- The front end of a removable robot battery, which a person grips with two fingers, squeezes and pulls out. The cells weigh 0.56 kg.
- Datum: the case's centre line and its front edge.
- Case: 93 × 51.5 outside with corner radius 4, and 89 × 47.5 inside. This part is glued into it. The cells begin 14.5 behind its edge.
- Two latches, each 21.5 high and 10.7 deep, centred 1 above the centre line, begin 0.3 behind the edge. They slide sideways, 3.5 inwards from where their inner ends stand 6 from the middle. One spring, 5 across, pushes them apart.
- The latches' finger hollows lie between 15 and 37 from the middle, move inwards with the latches and are 18.5 high.
- Charge lamps shine through a light guide with four pegs, 2 across and 4.8 apart, 19.75 below the centre line. The row's centre is 7.5 left of the middle, seen from the front. Behind the pegs the guide's bar, 19.2 wide and centred on the row, lies between 17.25 and 21.25 below the centre line and ends 13.5 behind the edge.
- Handled daily and sometimes dropped.
- Yearly number: 40.

Fingers pull on this part and it may be dropped, so I print it in ABS, which gives before it cracks.

A 2.5 mm front plate covers the case's edge. Behind it a plug reaches 14.5 mm into the case, up to the cells, with 0.3 mm of play all round. The plug is also the latches' guide: two slots with 0.3 to 0.4 mm of room. The 5 mm rib left between them stops both latches after 3.5 mm. A 6 mm bore through the rib lets one spring push both.

Two openings, 25.5 × 18.5 mm, let the fingers into the latches. Above and below the slots the plug is hollowed out.

The lamp holes are 2.6 mm for 2 mm pegs. Printed holes can come out 0.2 mm small, and all four pegs have to enter together, so 0.4 mm of room must remain. The webs between the holes are still 2.2 mm.

The part in CadQuery (millimetres):

```python
"""Battery face. Its plug enters the case, and guides the two latches.

The origin is the robot's: the case's centre line is at x = 0 and z = 385.25, and its front edge at y = -96.5.
The front looks toward -y, and z is up.
"""

import cadquery as cq

SIDES = (1, -1)
GAP = 0.3  # between printed pieces
BATTERY_W, BATTERY_Z, BATTERY_Y, BATTERY_R, CASE_WALL = 93, (359.5, 411), (-99, 25), 4, 2
POCKET_X, POCKET_Z, POCKET_DEPTH = (11.5, 37), (377, 395.5), 12
FACE_T = 2.5
FACE_PLUG_Y = -82
LATCH_X = 6
LATCH_TRAVEL = 3.5
SPRING_D = 5
GAUGE_Z, GAUGE_X, GAUGE_PITCH, GAUGE_D = 365.5, -7.5, 4.8, 2
GAUGE_HOLE_D = GAUGE_D + 2 * GAP  # ISO 273 coarse, so that the light pipe's four pegs enter together


def facing(y):
    """The plane at y: its sketch is in x and z, and extrudes toward -y."""
    return cq.Workplane("XZ", origin=(0, y, 0))


def panel(y, us, vs, depth, radius):
    """A plate between two pairs of coordinates, from y toward -y, with rounded corners."""
    return (
        facing(y)
        .center(sum(us) / 2, sum(vs) / 2)
        .rect(abs(us[1] - us[0]), abs(vs[1] - vs[0]))
        .extrude(depth)
        .edges("|Y")
        .fillet(radius)
    )


def span(size, middle=0):
    return (middle - size / 2, middle + size / 2)


def block(xs, ys, zs):
    return (
        cq.Workplane("XY")
        .box(abs(xs[1] - xs[0]), abs(ys[1] - ys[0]), abs(zs[1] - zs[0]), centered=False)
        .translate((min(xs), min(ys), min(zs)))
    )


def battery_section(y, grow, depth):
    return panel(y, span(BATTERY_W + 2 * grow), (BATTERY_Z[0] - grow, BATTERY_Z[1] + grow), depth, BATTERY_R + grow)


POCKET_MID = sum(POCKET_Z) / 2
FACE_BACK, CASE_INNER = BATTERY_Y[0] + FACE_T, BATTERY_W / 2 - CASE_WALL
LATCH_Y, LATCH_Z = (FACE_BACK + GAP, BATTERY_Y[0] + POCKET_DEPTH + 1.5), (POCKET_Z[0] - 1.5, POCKET_Z[1] + 1.5)
SPRING_Y = sum(LATCH_Y) / 2
GAUGE_LAMPS = [(GAUGE_X + (k - 1.5) * GAUGE_PITCH, GAUGE_Z) for k in range(4)]

face = battery_section(FACE_BACK, 0, FACE_T).faces("<Y").edges().chamfer(1)
face = face.union(battery_section(FACE_PLUG_Y, -CASE_WALL - GAP, FACE_PLUG_Y - FACE_BACK))
for zs in ((BATTERY_Z[0] + CASE_WALL + 1.9, LATCH_Z[0] - 2.2), (LATCH_Z[1] + 2.2, BATTERY_Z[1] - CASE_WALL - 1.9)):
    face = face.cut(panel(FACE_PLUG_Y, span(2 * CASE_INNER - 4), zs, FACE_PLUG_Y - FACE_BACK, 1))
for s in SIDES:
    face = face.cut(
        block(
            (s * (LATCH_X - LATCH_TRAVEL), s * BATTERY_W),
            (FACE_BACK, LATCH_Y[1] + GAP),
            (LATCH_Z[0] - 0.4, LATCH_Z[1] + 0.4),
        )
    )
    face = face.cut(panel(FACE_BACK, [s * x for x in POCKET_X], POCKET_Z, FACE_T, 2))
face = face.cut(
    cq.Workplane("YZ", origin=(-LATCH_X, SPRING_Y, POCKET_MID)).circle((SPRING_D + 1) / 2).extrude(2 * LATCH_X)
)
face = face.cut(facing(FACE_BACK).pushPoints(GAUGE_LAMPS).circle(GAUGE_HOLE_D / 2).extrude(FACE_T))

result = face
```
